A pivot is needed for the sprung ankle of a walking exoskeleton, where a foot stirrup rocks 15° each way inside a fork on the shank.

Measured along the pivot from the fork's middle, outward positive:

- Fork: faces at -10 and +10 mm, slot 9.8 mm wide, both cheeks reamed to 12 mm.
- A recess in the inner face, 20 × 13.2 mm and 1.5 mm deep, can keep the pivot from turning.
- Stirrup: bronze bush with a 12.05 mm bore, bearing on 4.6 mm at the middle.
- Worst load: 4.5 kN across the pivot, with the full weight on the ball of the foot.
- However firmly it is secured, it must not squeeze the fork, or the ankle binds.
- It must come out with hand tools, for a new bush.

Indoor use, near floor dirt. Twenty a year.

Squeezing the fork is the main risk, so the pin has a shoulder at 10.15 mm, 0.15 mm outside the outer cheek. A washer and an M8 lock nut draw up against that shoulder, and the cheeks stay free.

The 16 mm head has two flats 13 mm apart. They sit in the recess, so one spanner on the nut is enough. The head is 3 mm thick and stands 1.5 mm out of the fork.

The shank is 11.96 mm, a sliding fit in the cheeks. With 4.5 kN in the middle and supports about 14 mm apart, the bending moment is 16 N m, or 95 MPa. Free-machining 303 stainless carries that and needs no coating near the floor. A 6.2 mm relief behind the shoulder lets the thread run out and the washer seat flat.

The pin is turned and threaded from bar, its flats are milled, and it is passivated.

CAD program (build123d, mm):

```python
"""Ankle pin."""

from math import hypot
from build123d import *

PLATE, PLATE_GAP = 10, 1
LEAD_IN, FIT, PILOT_FIT = 0.5, 0.04, 0.01  # the pilots that centre the reducer are turned to suit their bores
DRUM_D = 104
ADAPTER_D = 106
HOUSING_TOP = 25
ADAPTER_TOP = 52
LINK_OUT = -PLATE - PLATE_GAP
LINK_IN = LINK_OUT - PLATE
BEARING_BORE, BEARING_D, BEARING_FROM, BEARING_TO = 50, 80, -4, 9  # crossed roller bearing RB5013
SHIM = 0.3  # peeled until each bearing ring is nipped by 0.02
SEAL_BORE = 55
SHOULDER_D, LINK_PILOT, CUP_PILOT, CUP_PILOT_DEEP, DISC_D = 68, 24, 20, 12, 57
MAGNET_Z, MAGNET_SEAT, MAGNET_H = LINK_IN + 1, 6.1, 3  # magnetised across its diameter
CUP_FROM = 11
SPLINE_FROM = 21
SPLINE_D = 85
DISC_FROM, DISC_TO = BEARING_TO - 4, CUP_FROM + 2.5
ORING_D, ORING_DEEP = 89, 1.2  # rebate for O-ring 85 x 1.5
WAVE_BORE = 24
WAVE_WEB = 25.7
INPUT_FROM = 22
INPUT_FLANGE_TO = 27.7
INPUT_FLANGE_D = 38
INPUT_D = 20
SHAFT_D = 10
BRAKE_SEAT = 42
BRAKE_TO = 44
BRAKE_D = 58
BRAKE_FLANGE = 2.5
SHIELD_FROM, SHIELD_TO, SHIELD_D, SHIELD_WALL, SHIELD_FLANGE, SHIELD_RIM = 30, BRAKE_SEAT - BRAKE_FLANGE, 62, 1.5, 2, SPLINE_D - 0.15
INPUT_SEAL_D = 26
INPUT_SEAL_W = 4
SEAL_BOSS_TO = 35
MOTOR_FACE, MOTOR_PILOT, MOTOR_FLANGE_D = 48, 22, 52
POST_D = 19.05
POST_L = 32
BUSH_L, BUSH_MOUTH = 6.2, 0.8  # its bore is eased at both ends, so that the thrust washers take the sideways moment
PIN_D = 12
BUSH_D = 15
PIN_SEAT, PIN_SHOULDER = 1.5 - PLATE, PLATE + 0.15  # the nut is drawn against the pin's shoulder with 10 N m and leaves the cheeks free; a recess holds the head's flats
PIN_HEAD_D, PIN_HEAD_H, PIN_FLATS, PIN_NUT, PIN_END, PIN_RELIEF = 16, 3, 13, 8, PLATE + 13, (6.2, PIN_SHOULDER, PIN_SHOULDER + 2)
TUBE_D = 22.225
TUBE_FROM = 385
LEG_D = 19.05
LEG_WALL = 1.6
LEG_FROM = 58
COLLAR_D, COLLAR_FROM, COLLAR_TO = 28, 377, 407
TIP_H = 42
TIP_FLOOR = 12
SLEEVE_D = 27
SLEEVE_TO = 95
CELL_Z = 48
CELL_H = 7
PLUG_TO = 70
TUBE_PLAY = 0.3


def level(points, z):
    return [(x, y, z) for x, y in points]


STANDING = (Align.CENTER, Align.CENTER, Align.MIN)


def block(length, width, z0, z1, mode=Mode.ADD, at=((0, 0),)):
    with Locations(*level(at, z0)):
        Box(length, width, z1 - z0, align=STANDING, mode=mode)


def chamfered(profile):
    """(diameter, z) corners of a turned section; a third number chamfers that corner."""
    points = []
    for before, (d, z, *edge), after in zip(profile[-1:] + profile[:-1], profile, profile[1:] + profile[:1]):
        for other in (before, after) if edge else ():
            share = edge[0] / hypot((other[0] - d) / 2, other[1] - z)
            points.append((d + (other[0] - d) * share, z + (other[1] - z) * share))
        points += [] if edge else [(d, z)]
    return points


def turn(profile, mode=Mode.ADD):
    with BuildSketch(Plane.XZ, mode=Mode.PRIVATE) as half:
        with BuildLine():
            Polyline([(d / 2, z) for d, z in chamfered(profile)], close=True)
        make_face()
    revolve(half.sketch, Axis.Z, mode=mode)


SIDES = {1: "left", -1: "right"}
C = LEAD_IN
TURNED = {
    "housing": [(BEARING_D, 0, C), (DRUM_D, 0, C), (DRUM_D, HOUSING_TOP, C), (SPLINE_D, HOUSING_TOP, 0.3), (SPLINE_D, SPLINE_FROM), (SHOULDER_D, SPLINE_FROM), (SHOULDER_D, BEARING_TO + SHIM), (BEARING_D, BEARING_TO + SHIM)],
    "motor_adapter": [(ORING_D, HOUSING_TOP), (ADAPTER_D, HOUSING_TOP, 1), (ADAPTER_D, ADAPTER_TOP, C), (MOTOR_FLANGE_D + 2, ADAPTER_TOP, C), (MOTOR_FLANGE_D + 2, MOTOR_FACE), (MOTOR_PILOT, MOTOR_FACE, C),
                      (MOTOR_PILOT, BRAKE_TO), (BRAKE_D, BRAKE_TO), (BRAKE_D, BRAKE_SEAT, C), (SPLINE_D, BRAKE_SEAT), (SPLINE_D, HOUSING_TOP + ORING_DEEP, 0.3), (ORING_D, HOUSING_TOP + ORING_DEEP)],
    "brake_shield": [(INPUT_SEAL_D, SHIELD_FROM, C), (SHIELD_D, SHIELD_FROM, C), (SHIELD_D, SHIELD_TO - SHIELD_FLANGE), (SHIELD_RIM, SHIELD_TO - SHIELD_FLANGE), (SHIELD_RIM, SHIELD_TO, 0.3),
                     (SHIELD_D - 2 * SHIELD_WALL, SHIELD_TO, 0.3), (SHIELD_D - 2 * SHIELD_WALL, SEAL_BOSS_TO), (INPUT_D + 2, SEAL_BOSS_TO, 0.3), (INPUT_D + 2, SHIELD_FROM + INPUT_SEAL_W), (INPUT_SEAL_D, SHIELD_FROM + INPUT_SEAL_W)],
    "output_hub": [(0, MAGNET_Z + MAGNET_H), (MAGNET_SEAT, MAGNET_Z + MAGNET_H), (MAGNET_SEAT, MAGNET_Z), (LINK_PILOT - FIT, MAGNET_Z, C), (LINK_PILOT - FIT, LINK_OUT), (SEAL_BORE, LINK_OUT, 0.8), (SEAL_BORE, BEARING_FROM - SHIM),
                   (BEARING_BORE + 0.01, BEARING_FROM - SHIM), (BEARING_BORE + 0.01, BEARING_TO, C), (CUP_PILOT, BEARING_TO, C), (CUP_PILOT, BEARING_TO - CUP_PILOT_DEEP), (0, BEARING_TO - CUP_PILOT_DEEP)],
    "clamp_disc": [(0, DISC_FROM), (CUP_PILOT - PILOT_FIT, DISC_FROM, C), (CUP_PILOT - PILOT_FIT, BEARING_TO), (DISC_D, BEARING_TO), (DISC_D, CUP_FROM), (CUP_PILOT - PILOT_FIT, CUP_FROM), (CUP_PILOT - PILOT_FIT, DISC_TO, C), (0, DISC_TO)],
    "input_hub": [(SHAFT_D, INPUT_FROM), (WAVE_BORE - PILOT_FIT, INPUT_FROM, C), (WAVE_BORE - PILOT_FIT, WAVE_WEB), (INPUT_FLANGE_D, WAVE_WEB), (INPUT_FLANGE_D, INPUT_FLANGE_TO), (INPUT_D, INPUT_FLANGE_TO), (INPUT_D, BRAKE_TO, 1), (SHAFT_D, BRAKE_TO, 0.3)],
    "waist_post": [(0, 0), (POST_D - 1, 0, C), (POST_D - 1, POST_L, C), (0, POST_L)],
    "ankle_pin": [(0, PIN_SEAT - PIN_HEAD_H), (PIN_HEAD_D, PIN_SEAT - PIN_HEAD_H, C), (PIN_HEAD_D, PIN_SEAT), (PIN_D - FIT, PIN_SEAT), (PIN_D - FIT, PIN_SHOULDER, 0.3), PIN_RELIEF[:2], PIN_RELIEF[::2], (PIN_NUT, PIN_RELIEF[2]),
                  (PIN_NUT, PIN_END, 0.8), (0, PIN_END)],
    "ankle_bush": [(PIN_D + 0.1, -BUSH_L / 2, BUSH_MOUTH), (BUSH_D + 0.06, -BUSH_L / 2), (BUSH_D + 0.06, BUSH_L / 2, 0.3), (PIN_D + 0.1, BUSH_L / 2, BUSH_MOUTH)],  # its bore closes by 0.05 as it is pressed in
    "tube_collar": [(LEG_D + TUBE_PLAY, COLLAR_FROM), (COLLAR_D, COLLAR_FROM, 2), (COLLAR_D, COLLAR_TO, 1), (TUBE_D + 0.15, COLLAR_TO, C), (TUBE_D + 0.15, TUBE_FROM), (LEG_D + TUBE_PLAY, TUBE_FROM)],
    "tip_sleeve": [(0, TIP_FLOOR), (LEG_D, TIP_FLOOR, 1), (LEG_D, TIP_H), (SLEEVE_D, TIP_H), (SLEEVE_D, SLEEVE_TO, 1), (LEG_D + TUBE_PLAY, SLEEVE_TO, C), (LEG_D + TUBE_PLAY, CELL_Z), (0, CELL_Z)],
    "tube_plug": [(0, CELL_Z + CELL_H), (LEG_D - 0.5, CELL_Z + CELL_H, C), (LEG_D - 0.5, LEG_FROM), (LEG_D - 2 * LEG_WALL - 0.15, LEG_FROM), (LEG_D - 2 * LEG_WALL - 0.15, PLUG_TO, 1), (0, PLUG_TO)],
}

with BuildPart() as piece:
    turn(TURNED["ankle_pin"])
    block(PIN_HEAD_D, 4, PIN_SEAT - PIN_HEAD_H, PIN_SEAT, Mode.SUBTRACT, [(0, s * (PIN_FLATS / 2 + 2)) for s in SIDES])

result = piece.part
```
